Half of a robot finger's middle link is wanted, 2,000 a year; it meets its other half in the finger's middle plane. With the inner joint's axis as datum, the link encloses a drive module 13.2 mm wide that reaches 7 mm forward, 7.3 mm back and 18.7 mm along, with M1.6 threads in its side 5.1 mm behind the axis at 9.6 and 17.2 mm, and board parts up to 8.2 mm behind the axis. The next joint's shaft lies 26.5 mm along, has a 3.04 mm square end reaching 8.65 mm from the middle plane and brings up to 0.45 N m, while a 13.2 mm wide module turns about it, whose bearing boss, 9.2 mm across, reaches 7.2 mm from the middle plane on this half's side; both joints fold to 90°, the inner one must stop at 5° backward, and a soft pad will cover the front.

The shaft's square must sit without play, so its socket is 3.00 mm and the 3.04 mm square is pressed in. That stress on small flats calls for 7075-T6, milled from bar.

The cheek is 1.8 mm thick, from 7.4 to 9.2 mm off the middle plane, so the turning module has 0.8 mm beside it, and its bearing boss 0.2 mm. The socket is 1.3 mm deep and leaves 0.5 mm of floor. Further in, the wall comes to 6.62 mm and lies against the drive module, where two counterbored screws hold it.

The back wall is 2.1 mm thick, thinned to 1.7 mm over the board's parts. A lip reaches 0.6 mm across the seam to line up the other half. Front edges slope away from both joints, with 0.5 mm left between links at 90°. Behind the inner joint, the lower edge forms a skirt that lands on the previous link at 5°. The side is recessed by 0.5 mm for the pad.

The model, in build123d:

```python
"""Middle shell near."""

import math
from dataclasses import dataclass
from build123d import *

FINGER_PITCH = 26.5  # first and middle link
M16_CLEAR = 1.8
M2_CLEAR = 2.2
HEAD_SEAT_D = 2.6
PIVOT_SEAT_D = 5.5


@dataclass(frozen=True)
class Size:
    """A module's origin lies on the cross shaft, which runs along x; the motor lies along z and the driver board toward +y."""

    name: str
    front: float
    back: float
    nose: float  # head, beyond the shaft
    front_r: float
    back_r: float
    face: float  # shoulder for the reducer
    cap: tuple  # diameter of the bearing cap's seat, and x of its shoulder
    room: tuple  # diameter of the gear room, and x of its floor
    gear_module: float
    tooth_length: float
    gear: tuple  # x of the gear's face, of the floor of its square recess, of its hub's back and of its rim's back
    dog: tuple  # the shaft's square collar in that recess: width and corner radius
    passage: tuple  # diameter of the pinion's room, and z of its floor
    bush: tuple  # for the pinion's nose: bore and outside
    bearing: tuple  # bore, outside, width
    magnet: float
    magnet_h: float
    square: float  # the drive on each end of the shaft
    holes: tuple  # z of the tapped holes in both sides
    rated: float
    peak: float
    slip: float  # torque on the reducer's ring at which the overload clutch lets go
    waves: int  # of that clutch's ring

    @property
    def tail(self):
        return self.face + DRIVE_LENGTH

    @property
    def middle(self):
        """Diameter of the shaft between magnet and collar."""
        return self.bearing[0] + SHAFT_STEP

    @property
    def far_bearing(self):
        """x of the shoulder for the bearing behind the magnet."""
        return MAGNET_X - self.magnet_h - RUNNING_GAP

    @property
    def coil_room(self):
        """Diameter of the room for the flexible circuit's coil, and x of its floor, on which the far bearing's shield lies."""
        return self.bearing[1] + COIL_STEP, self.far_bearing - self.bearing[2] - SHIELD_GAP


MR84 = (4, 8, 2)
MR106 = (6, 10, 2.5)
SMALL = Size("Small", front=7, back=7.3, nose=6.5, front_r=5.3, back_r=6.5, face=7.6, cap=(11.8, 4.8), room=(11.3, 1.4), gear_module=0.4, tooth_length=1.6,
             gear=(1.6, 3.6, 4.4, 4.4), dog=(4.6, 1), passage=(6.1, 3.65), bush=(1.5, 2), bearing=MR84, magnet=7.3, magnet_h=1.5, square=3, holes=(9.6, 17.2), rated=0.17, peak=0.34, slip=0.2, waves=6)
LARGE = Size("Large", front=8, back=8, nose=7.9, front_r=7.2, back_r=6.5, face=9.1, cap=(14.7, 5.1), room=(14.3, 1.75), gear_module=0.5, tooth_length=2.1,
             gear=(1.95, 3.2, 4.1, 4.9), dog=(6.6, 1.5), passage=(7.4, 4.55), bush=(2, 2.5), bearing=MR106, magnet=9, magnet_h=1, square=4.5, holes=(7, 17.7), rated=0.26, peak=0.78, slip=0.45, waves=14)
MODULE_HALF = 6.6
MAGNET_X = -1.7
RUNNING_GAP = 0.15
COIL_STEP = 0.6
SHIELD_GAP = 0.1
SHAFT_STEP = 0.4
SQUARE_R = 0.5
CHEEK_X, SOCKET_X = 7.4, 8.7  # inner face of a cheek, floor of its square socket
DRIVE_LENGTH = 11.1
SIDE_HOLE_Y = 5.1
SIDE_REACH = 4.65
DRIVER_WIDTH = 8.3
BOARD_ROOM = 8.3
BOARD_ROOM_Z = 1.5
FIT = 0.02


@dataclass(frozen=True)
class Link:
    """Two half shells round a module, with cheeks for the next."""

    module: Size
    drives: Size  # the module whose shaft its cheeks hold
    pitch: float
    half: float
    back: float
    back_r: float
    front: float  # metal, under the pad
    room: float  # inside of the back wall
    cheek_r: float
    ribs: int
    skirt: float  # lower edge of its back, which stops it 2 degrees behind its range
    under: float  # half width of the metal under the pad's sides


FINGER = Link(SMALL, SMALL, FINGER_PITCH, 9.2, 10, 3, 7.9, 7.9, 5.2, 7, 0.9, 8.7)
WING_Y = 3
WING_LEAN = math.tan(math.radians(3.5))  # of the level edges of the pad's side, where the pad's mould shuts
FRONT_R = 1.5
FOLD_GAP = 0.35
HEEL_Z, SKIRT_Y, BEVEL_Z = 5.7, 7.6, 5  # lower edge of a shell's side, where its skirt begins, and the top of the bevel on its back
LAP, LAP_PLAY = 0.6, 0.06  # the step in the seam, which lines the halves up
PLANES = {"X": Plane.YZ, "Y": Plane.XZ, "Z": Plane.XY}  # sketches are drawn in (y, z), (x, z) and (x, y)
CUT, KEEP = Mode.SUBTRACT, Mode.INTERSECT


def outline(*corners):
    """A closed sketch through corners (u, v) or (u, v, radius)."""
    points, runs = [Vector(c[0], c[1]) for c in corners], []
    for k, here in enumerate(points):
        back, ahead = (points[k - 1] - here).normalized(), (points[(k + 1) % len(points)] - here).normalized()
        radius, half = corners[k][2] if len(corners[k]) > 2 else 0, math.radians(back.get_angle(ahead)) / 2
        reach = radius / math.tan(half)
        crown = here + (back + ahead).normalized() * (radius / math.sin(half) - radius) if radius else None
        runs.append((here + back * reach, crown, here + ahead * reach))
    edges = []
    for (start, crown, end), (following, _, _) in zip(runs, runs[1:] + runs[:1]):
        if crown is not None:
            edges.append(Edge.make_three_point_arc(start, crown, end))
        if (following - end).length > 1e-6:
            edges.append(Edge.make_line(end, following))
    return Face(Wire(edges))


def box(u0, u1, v0, v1, radius=0):
    return outline((u0, v0, radius), (u1, v0, radius), (u1, v1, radius), (u0, v1, radius))


def disc(diameter, u=0, v=0):
    return Face(Wire.make_circle(diameter / 2, Plane((u, v, 0))))


def both_sides(*corners):
    """The corners and their mirror images, as one outline."""
    return outline(*corners, *((-c[0], *c[1:]) for c in reversed(corners)))


def on(axis, level, sketch):
    """The sketch, laid square to an axis at that level."""
    return PLANES[axis].offset(-level if axis == "Y" else level) * sketch


def prism(axis, start, end, *sketches, mode=Mode.ADD):
    """Extrudes sketches along an axis from one level to another."""
    way = [math.copysign(axis == a, end - start) for a in "XYZ"]
    return extrude([on(axis, start, s) for s in sketches], abs(end - start), dir=way, mode=mode)


def drill(axis, start, end, diameter, *spots):
    prism(axis, start, end, *(disc(diameter, *spot) for spot in spots), mode=CUT)


def counterbore(axis, outside, seat, inside, *spots, head=HEAD_SEAT_D, shank=M16_CLEAR):
    drill(axis, outside, seat, head, *spots)
    drill(axis, seat, inside, shank, *spots)


def square(width, u=0, v=0, radius=SQUARE_R):
    return box(u - width / 2, u + width / 2, v - width / 2, v + width / 2, radius)


def fold(front):
    """How far from a hinge a face at that depth must end, for the links to fold to a right angle."""
    return front + FOLD_GAP


def skirt(back, edge):
    """The lower edge of a shell, behind the cheek that it swings round, and the bevel on its back."""
    return (2.5, HEEL_Z, 1.5), (SKIRT_Y, edge), ((SKIRT_Y + back) / 2, edge), (back, BEVEL_Z)


def throat(link):
    """Where the sloping front edge runs into the cheek."""
    return -link.cheek_r, link.pitch - fold(link.cheek_r)


def link_side(link, lower_edge):
    r, top = link.cheek_r, link.pitch + link.cheek_r
    shoulder = r * math.tan(math.radians(22.5))
    return outline((-link.front, fold(link.front)), (FOLD_GAP - HEEL_Z, HEEL_Z), *lower_edge, (link.back, link.pitch - 0.3), (shoulder + r - 0.4, link.pitch + 0.4, 2),
                   (shoulder, top, r), (-r, top, r), (*throat(link), 1.5), (-link.front, link.pitch - fold(link.front)))


def wing_edge(link, gap=0):
    """The rear edge of a pad's side, from below."""
    return (0.5 - gap, HEEL_Z * (1 + WING_LEAN)), (WING_Y - gap, HEEL_Z + 1.6, 1.5), (WING_Y - gap, link.pitch - 9.2 - gap, 2), (-link.cheek_r, link.pitch - 4.3 - gap)


def half_shell(link, side, lower_edge):
    """The outside of a half shell, with the recess for the pad."""
    under = link.under
    with BuildPart() as part:
        prism("X", 0, side * link.half, link_side(link, lower_edge))
        prism("Z", -1, 2 * link.pitch, both_sides((link.half, -20), (link.half, link.back, link.back_r)), mode=KEEP)
        edge = wing_edge(link)
        prism("X", side * under, side * link.half, outline((-20, 0), (edge[0][0], 0), *edge, (-20, edge[-1][1])), mode=CUT)
        corner = box(-20, 20, -20, -link.cheek_r) - both_sides((under, 0), (under, -link.front, FRONT_R))
        prism("Z", 0, link.pitch, corner, mode=CUT)
    return part.part


def side_screw(link):
    """Length of the screws into a module's sides, and the floor of their counterbores."""
    length = 4.5 if link.module is LARGE else 4
    return length, SIDE_REACH + length


link = FINGER
side = 1

size, lap = link.module, (link.room + link.back) / 2
with BuildPart() as part:
    add(half_shell(link, side, skirt(link.back, link.skirt)))
    if side > 0:
        prism("X", -LAP, 0, link_side(link, skirt(link.back, link.skirt)) & box(link.room, lap, -5, 40))
    else:
        prism("X", -LAP - LAP_PLAY, 0, box(0, lap + LAP_PLAY, -5, 40), mode=CUT)
    prism("X", 0, side * (MODULE_HALF + FIT), box(-size.front - FIT, link.room, -5, link.pitch), mode=CUT)
    prism("X", 0, side * CHEEK_X, box(-12, link.room, size.tail + 0.3, link.pitch + 10, 1.5), mode=CUT)
    if size is SMALL:  # room for the driver board's back
        prism("X", -side, side * DRIVER_WIDTH / 2, box(0, BOARD_ROOM, BOARD_ROOM_Z, size.tail + 2, 1.5), mode=CUT)
    else:
        prism("X", 0, side * link.half, disc(M2_CLEAR, 0, link.pitch), mode=CUT)
        drill("X", side * link.half, side * FINGER.half, PIVOT_SEAT_D, (0, link.pitch))
    prism("X", 0, side * SOCKET_X, square(link.drives.square, 0, link.pitch), mode=CUT)
    counterbore("X", side * link.half, side * side_screw(link)[1], 0, *((SIDE_HOLE_Y, z) for z in size.holes))

result = part.part
```
